A small servo drives a reducer above it by toothed belt, and this part holds the servo. Datum: the motor's axis at nominal belt length, and the plane of the motor's front face.

- Motor: 40 mm square, pilot 30 mm, two M4 clearance holes at opposite corners on a 46 circle. Screws come from the motor's side.
- Support: two posts, 10 mm across, for M5 screws. They end in the datum plane, 32 mm to each side and 4 mm above the axis.
- The motor must shift 1.5 mm up and down to tighten the belt.
- Room: 80 mm between side plates. More than 18 mm below the axis, only a notch 48 mm wide and 14 deep. The reducer begins 34 mm above. The pulley starts 6 mm in front of the datum plane.
- Belt pull: 56 N at peak, 20 mm in front of that plane.
- Needed: 30 a year.

The posts stand wide and the notch below is narrow, so the plate is a T. The upper part is 78 × 30 mm and clears the side plates by 1 mm each; the lower part is 44 mm wide and clears the notch by 2 mm each. The whole is 44 mm high and ends 12 mm below the reducer.

It is milled from 6061, 5 mm thick, which leaves 1 mm to the pulley. That thickness gives seven turns of M4 thread, enough for two motor screws under a 56 N pull.

Belt tension is set by two upright slots, 8.5 × 5.5 mm, over the posts. They give the 1.5 mm each way, so no separate tensioner is needed. The central hole is 30.3 mm and locates the motor by its pilot. Corners have a 3.5 mm radius that an ordinary cutter leaves.

CAD program (build123d, mm):

```python
"""Motor plate. X points from the motor to the pulley and Z up; the motor's axis meets the plane of its front face at (124, 0, -66)."""

import math
from build123d import *

UP = (0, 0, 1)
REAR = (1, 0, 0)
FAR = (0, 1, 0)
NEAR = (0, -1, 0)
CLEARANCE = {3: 3.4, 4: 4.5, 5: 5.5, 6: 6.6, 8: 9, 10: 11}
SPACER_L = 32
SERVO_100 = (40, 109, 5, 30, 46, 4, 8, 25)
MAST_D = 80
HOUSING_L = 80
CHANNEL_W = 46
DRIVE_PLATE_T = 12
ROLL_BELT_C, ROLL_MOTOR_X, MOTOR_PLATE_T = 66, HOUSING_L + DRIVE_PLATE_T + SPACER_L, 5


def spot(point, way=UP, x=None):
    return Plane(origin=point, z_dir=way, x_dir=x or (FAR if abs(way[0]) == 1 else REAR)).location


def ring(at, pcd, angles):
    return [at * Pos(pcd / 2 * math.cos(math.radians(a)), pcd / 2 * math.sin(math.radians(a))) for a in angles]


def evenly(count, first=0):
    return [first + 360 * k / count for k in range(count)]


def grid(at, along, across):
    return [at * Pos(x, y) for x in sorted({-along / 2, along / 2}) for y in sorted({-across / 2, across / 2})]


def raised(spots, by):
    return [at * Pos(0, 0, by) for at in spots]


def within(frame, spots):
    return [frame * at for at in spots]


ROLL_MOTOR = spot((ROLL_MOTOR_X, 0, -ROLL_BELT_C), REAR, NEAR)
SPACER_BOLTS = grid(spot((HOUSING_L + DRIVE_PLATE_T, 0, -62), REAR), 64, 0)


def servo_bolts(servo):
    return ring(Pos(), servo[4], evenly(4 if servo[0] > 40 else 2, 45))


HANGING = (Align.CENTER, Align.CENTER, Align.MAX)


def slots(spots, length, width, depth):
    for at in spots:
        with BuildSketch(Plane(at), mode=Mode.PRIVATE) as outline:
            SlotOverall(length, width)
        extrude(outline.sketch, -depth, mode=Mode.SUBTRACT)


def drilled(spots, d, depth, above=0):
    with Locations(*raised(spots, above)):
        Cylinder(d / 2, depth + above, align=HANGING, mode=Mode.SUBTRACT)


with BuildPart() as plate:
    with BuildSketch(Plane(ROLL_MOTOR)) as outline:
        Rectangle(CHANNEL_W - 2, CHANNEL_W - 2)
        with Locations((0, -7)):
            Rectangle(MAST_D - 2, 30)
        fillet(outline.vertices(), 3.5)
    extrude(amount=MOTOR_PLATE_T)
    drilled(raised([ROLL_MOTOR], MOTOR_PLATE_T), SERVO_100[3] + 0.3, MOTOR_PLATE_T)
    drilled(raised(within(ROLL_MOTOR, servo_bolts(SERVO_100)), MOTOR_PLATE_T), 4, MOTOR_PLATE_T)
    slots([at * Rot(0, 0, 90) for at in raised(SPACER_BOLTS, SPACER_L + MOTOR_PLATE_T)], CLEARANCE[5] + 3, CLEARANCE[5], MOTOR_PLATE_T)

result = plate.part
```
